Four of these a year hold a circuit board above two aluminium blocks in a model car. The board's underside must stand 4 mm above the blocks, to clear its solder joints. At each of them an M3 screw passes down through the board's 3.2 mm hole into a thread in the block, whose mouth is opened to 5 mm for a depth of 1.2 mm. The hole's centre is 5 mm from the end of the block. At one hole on each block the top edge of that end is rounded to 2 mm, so the flat stops 3 mm from the centre. The board has no copper within 4.1 mm of it. Someone will place the parts loose and lower the board over them, so they must stay where they are put.

A loose washer would slide off its hole as the board comes down. This is therefore a short post with a spigot that drops into the block's recess. It is round throughout, so I turn it from 6061 bar.

The body is 4 mm long, the height that the solder joints need, and 8 mm across. That gives the board a broad seat, keeps 0.1 mm inside the copper-free ring, and leaves 1 mm to the end of the block. At the rounded ends the body reaches 1 mm past the flat, but 0.5 mm of flat is still left there beside the recess, and the full width on the other sides, so the post stands square. The spigot is 4.9 mm across and 1 mm long. It goes in by hand and ends 0.2 mm short of the recess's floor, so the post always sits on its shoulder and the height stays true. A 3.2 mm hole lets the M3 screw through. The top edge is broken by 0.2 mm, and the spigot has a 0.3 mm lead-in.

CAD program (OpenSCAD, mm):

```openscad
// Motor board post.

$fn = 96;

M3_CLOSE = 3.2;
LEAD_IN = 0.3;
SPIGOT_D = 4.9;
SPIGOT_L = 1;
POST_EDGE = 0.2;
POST_D = 8;
MOTOR_SPACER_L = 4;
length = MOTOR_SPACER_L;
eps = 0.01;

module post() {
    rotate_extrude()
        polygon([
            [0, 0],
            [POST_D / 2, 0],
            [POST_D / 2, length - POST_EDGE],
            [POST_D / 2 - POST_EDGE, length],
            [0, length]
        ]);
}

module spigot() {
    rotate_extrude()
        polygon([
            [0, -SPIGOT_L],
            [SPIGOT_D / 2 - LEAD_IN, -SPIGOT_L],
            [SPIGOT_D / 2, -SPIGOT_L + LEAD_IN],
            [SPIGOT_D / 2, eps],
            [0, eps]
        ]);
}

difference() {
    union() {
        post();
        spigot();
    }
    translate([0, 0, -SPIGOT_L - eps])
        cylinder(d = M3_CLOSE, h = SPIGOT_L + length + 2 * eps);
}
```
